We need the end piece that joins a motor's outer ring to its shaft. Heights are measured along the axis from the ring's upper face.

The steel ring is 14 mm outside and 13 mm inside. Twelve magnets, 2.46 mm wide and 0.8 mm thick, are glued inside it; their upper ends must lie at -1 mm, evenly spaced. The shaft comes from below with a seat of 2.02 mm diameter, and its collar stops the piece at +0.2 mm. Three fixed parts stand below: the stator, 11 mm across, reaches up to -0.95 mm, the coils to -0.2 mm inside a radius of 4.8 mm, and the bearing tube, 5 mm across, to -0.1 mm. The coils need cooling air. A propeller hub starts at +6.4 mm. Some users will instead screw a propeller on with two M2 screws, 5 mm apart.

It turns at 58,000 rpm, carries 9.8 mN m and 2 N of pull, and must run true. The yearly need is 8,000, four an aircraft.

Running true at 58,000 rpm matters most. The shaft bore and the spigot that centres the ring are therefore finished in one chucking, from 6061-T6 bar. The bore is 2 mm, 0.02 mm tight on the shaft over a 1.8 mm thick web. The spigot is 13.02 mm, also 0.02 mm tight.

The spigot reaches down to -1.7 mm. Twelve pockets, 2.5 mm wide and 0.7 mm deep, are milled into its end. They set the magnets' spacing and stop them at -1 mm, so gluing needs no jig.

The torque is only 9.8 / 6.5 = 1.5 N at the ring, so four slim spokes carry it and the rest is open for air. Two are 1.3 mm wide. The other two widen to 3.2 mm round the M2 threads. The rim is 0.6 mm high, and the spokes rise to 2 mm. The underside is recessed 0.2 mm, which leaves 0.4 mm over the coils and 0.3 mm over the bearing tube. The spigot's 11.8 mm bore clears the stator by 0.4 mm all round.

The M2 threads run right through the web, above the bearing tube. A propeller screw that comes out more than 0.3 mm below strikes the tube and can jam the motor. The user's instructions therefore limit the screws' length under the head to the thickness they clamp plus 1.8 mm, which keeps the 0.3 mm for the screws' own tolerance. They also have the propeller turned by hand before the battery is plugged in, so that a screw that is too long is felt before the motor runs.

The part in CadQuery (millimetres):

```python
"""Bell top. Four spokes over a rim; the spigot centres the flux ring and spaces the magnets, and two spokes are tapped for
screw-on propellers."""

import cadquery as cq

M2 = 2
BELL_HOLE_D = 2
BELL_D = 14
RING_BORE = 13
SPIGOT_D, SPIGOT_H, BELL_BORE, BELL_RECESS = RING_BORE + 0.02, 1, 11.8, 0.2  # pressed into the flux ring
POCKET_W, POCKET_H = 2.5, 0.7  # pockets in the spigot's end set the magnets' pitch and height
RIM_H, BELL_H, BELL_CHAMFER = 0.6, 2, 1.3
SPOKE_W, SPOKE_BOSS_D, WINDOW_R = 1.3, 3.2, 0.8
RELIEF_D = BELL_D + 2
PROP_SCREWS_AT = 2.5  # 2 x M2 at 5 mm, the T-mount of screw-on propellers; they reach in 1.8 at most, for the bearing tube lies 0.3 below
POLES = 12
LEAD_IN = 0.15


def bell_gaps(d):
    """The four openings between the spokes, out to a diameter."""
    spokes = (
        cq.Workplane("XY")
        .rect(d + 1, SPOKE_W)
        .extrude(BELL_H)
        .union(cq.Workplane("XY").rect(SPOKE_W, d + 1).extrude(BELL_H))
        .union(cq.Workplane("XY").slot2D(2 * PROP_SCREWS_AT + SPOKE_BOSS_D, SPOKE_BOSS_D).extrude(BELL_H))
    )
    return (
        cq.Workplane("XY")
        .circle(d / 2)
        .extrude(BELL_H)
        .cut(spokes)
        .edges("|Z")
        .filter(lambda e: abs(abs(e.Center().x) - PROP_SCREWS_AT) > 0.01)
        .fillet(WINDOW_R)
    )


end = -SPIGOT_H - POCKET_H
bell = (
    cq.Workplane("XZ")
    .polyline([(0, BELL_RECESS), (BELL_BORE / 2, BELL_RECESS), (BELL_BORE / 2, end), (SPIGOT_D / 2, end),
               (SPIGOT_D / 2, 0), (BELL_D / 2, 0), (BELL_D / 2, BELL_H - BELL_CHAMFER),
               (BELL_D / 2 - BELL_CHAMFER, BELL_H), (0, BELL_H)])
    .close()
    .revolve(360, (0, 0, 0), (0, 1, 0))
)
pockets = (
    cq.Workplane("XY", origin=(0, 0, end))
    .polarArray(BELL_BORE / 2, 0, 360, POLES)
    .rect(2, POCKET_W)
    .extrude(POCKET_H)
)
bell = (
    bell.cut(pockets)
    .cut(bell_gaps(BELL_BORE))
    .cut(bell_gaps(RELIEF_D).translate((0, 0, RIM_H)))
)
bell = (
    bell.faces(">Z")
    .workplane(origin=(0, 0, 0))
    .hole(BELL_HOLE_D)
    .pushPoints([(-PROP_SCREWS_AT, 0), (PROP_SCREWS_AT, 0)])
    .hole(M2)
)
mouth = bell.edges("%CIRCLE").edges(cq.selectors.NearestToPointSelector((0, 0, BELL_RECESS)))
bell = mouth.chamfer(LEAD_IN / 2)

result = bell
```
